Please design the carrying handle at the tail of a 9 kg robotic mower. One hand lifts the whole machine by it, four fingers reaching in from below. Design for 180 N upward, 6 mm behind the columns described here.

Two columns hang from the chassis, 80 mm apart across the machine. Their flat lower ends are 9 mm in diameter, 101 mm above the ground, with 2.7 mm pilot holes for 3.5 mm screws. The columns widen upward by 1° a side, and their spacing may vary by a few tenths. From 6.5 mm above their ends, webs join them to the chassis' rear wall, which stands about 9 mm ahead of their axes.

A loose body panel surrounds the place with an opening 122 mm wide, and can shift 5 mm either way. Within that shift it must not touch the handle. The handle lives outdoors, wet and in frost. Yearly need: 30,000.

A lift should press the handle against the columns, not pull on its screws. The roof therefore lies under the column ends, which take the lift. The screws are not quite spared: the load acts 6 mm behind the columns' axes, and the ends reach back only 4.5 mm, so the roof tips about their rear edges and pulls on the screws with about 180 N × 1.5 mm / 4.5 mm = 60 N, 30 N each. A 13 mm screw has 7 mm of full thread in its column; at a modest 10 MPa in shear that holds π × 3.5 mm × 7 mm × 10 MPa = 770 N.

Glass-filled nylon, injection moulded, suits a concentrated load on 3 mm walls. Taken alone, the rear wall, 24 mm high, sees 90 N × 40 mm / 273 mm³ = 13 MPa at mid-span, grooves allowed for.

- **Sockets:** they rise 6 mm round the columns, just short of the webs. One is round, 9.15 mm, and places the handle. The other is a slot 1 mm longer across the machine, which takes up the columns' spacing.
- **Pocket:** it is open below, and in front, where the chassis wall closes it. That leaves about 101 mm of width for four fingers, 73 mm of it between the screw heads, which hang 3 mm below the roof.
- **Width:** 108 mm outside leaves 7 mm a side, more than the panel's 5 mm shift.
- **Grip:** three grooves cross the rear face, 0.9 mm deep at the lowest and 0.7 mm at the highest, as the face leans in by 1°; a slide in the mould forms them.

The part in build123d (millimetres):

```python
"""Handle. A pocket for four fingers, open below. Its roof bears on two columns of the chassis, so the mower is carried by its chassis.
z is the height over the ground, and x runs from the rear axle toward the tail; the columns stand at x = 94, y = -40 and 40."""

import math
from build123d import *

SHELL_WALL = 3
DRAFT = 1
BOSS_D = 7
CLEAR_D = 3.9
HANDLE_X, HANDLE_Z, HANDLE_WIDTH, HANDLE_R = (85.6, 114.5), (77, 101), 108, 12
HANDLE_GROOVE, HANDLE_GROOVES_Z = (80, 2.6, 1), (82, 87.5, 93)  # length, width, depth
HANDLE_COLUMN_D, HANDLE_SOCKET, HANDLE_SLOT = 9, 6, 1  # one socket is a slot, this much longer
SCREW_EARS = [(-311, 30, 0), (-336, 76, 0), (-270, 118, -90), (-190, 118, -90), (-115, 118, -90), (-45, 115, -90), (45, 115, -90), (94, 40, 180)]
HANDLE_COLUMN = SCREW_EARS[-1][:2]


def slope(degrees):
    return math.tan(math.radians(degrees))


def both(points):
    """Points (x, y, ...) and their mirror images across the centre plane."""
    return [(p[0], side * p[1], *p[2:]) for p in points for side in (-1, 1)]


def prism(points, plane, first, last):
    """A polygon on a plane, drawn from first to last along the plane's normal."""
    face = Face(Wire.make_polygon([plane.from_local_coords((*p, first)) for p in points]))
    return Solid.extrude(face, plane.z_dir * (last - first))


def rod(x, y, d, first, last, draft=0.0):
    """An upright round of diameter d at the height first; a positive draft widens it toward last."""
    plane, far = Plane((x, y, first), x_dir=(1, 0, 0), z_dir=(0, 0, last - first)), d / 2 + abs(last - first) * slope(draft)
    return Solid.make_cone(d / 2, far, abs(last - first), plane) if draft else Solid.make_cylinder(d / 2, abs(last - first), plane)


def rounded(length, width, radius, at):
    """A rectangle with round corners, as a wire about the point at."""
    wire = Wire.make_rect(length, width)
    return Pos(at) * wire.fillet_2d(radius, wire.vertices())


def pad(x, y, length, width, radius, first, last, draft=DRAFT):
    """An upright block with round corners, of the given size at the height first; a positive draft widens it toward last."""
    more = abs(last - first) * slope(draft)
    return Solid.make_loft([rounded(length, width, radius, (x, y, first)), rounded(length + 2 * more, width + 2 * more, max(radius + more, 0.2), (x, y, last))], ruled=True)


def screw_bosses(places, first, last, d=BOSS_D):
    """Bosses of diameter d at their free end, first, that widen toward their root."""
    return [rod(x, y, d, first, last, DRAFT / 2) for x, y in places]


def handle_body(depth, draft=DRAFT):
    (front, rear), (low, top) = HANDLE_X, HANDLE_Z
    with BuildPart() as p:
        add(pad(front, 0, 2 * (rear - front - depth), HANDLE_WIDTH - 2 * depth, HANDLE_R - depth, low - depth, top - depth, -draft))
        fillet(p.edges().group_by(Axis.Z)[-1], 5 - depth)
    return p.part


(front, rear), (low, top), (length, width, deep), columns = HANDLE_X, HANDLE_Z, HANDLE_GROOVE, both([HANDLE_COLUMN])
bore = HANDLE_COLUMN_D + 0.15
with BuildPart() as p:
    add(handle_body(0))
    add(handle_body(SHELL_WALL), mode=Mode.SUBTRACT)
    add(prism([(0, low - 1), (front, low - 1), (front + (top - low) * slope(DRAFT), top + 1), (0, top + 1)], Plane.XZ, -70, 70), mode=Mode.SUBTRACT)
    add(screw_bosses(columns, top + HANDLE_SOCKET, top - 1, HANDLE_COLUMN_D + 5))  # sockets: the round one places the handle, the slotted one takes up the columns' distance
    add([rod(*columns[0], bore, top, top + HANDLE_SOCKET, DRAFT), rod(*columns[0], CLEAR_D, top - SHELL_WALL, top)], mode=Mode.SUBTRACT)
    for d, amount, taper in ((bore, HANDLE_SOCKET, -DRAFT), (CLEAR_D, -SHELL_WALL, 0)):
        with BuildSketch(Plane.XY.offset(top)):
            with Locations(columns[1]):
                SlotCenterToCenter(HANDLE_SLOT, d, rotation=90)
        extrude(amount=amount, taper=taper, mode=Mode.SUBTRACT)
    with BuildSketch(Plane.YZ.offset(rear)):
        with Locations(*((0, z) for z in HANDLE_GROOVES_Z)):
            SlotOverall(length, width)
    extrude(amount=-deep, mode=Mode.SUBTRACT)

result = p.part
```
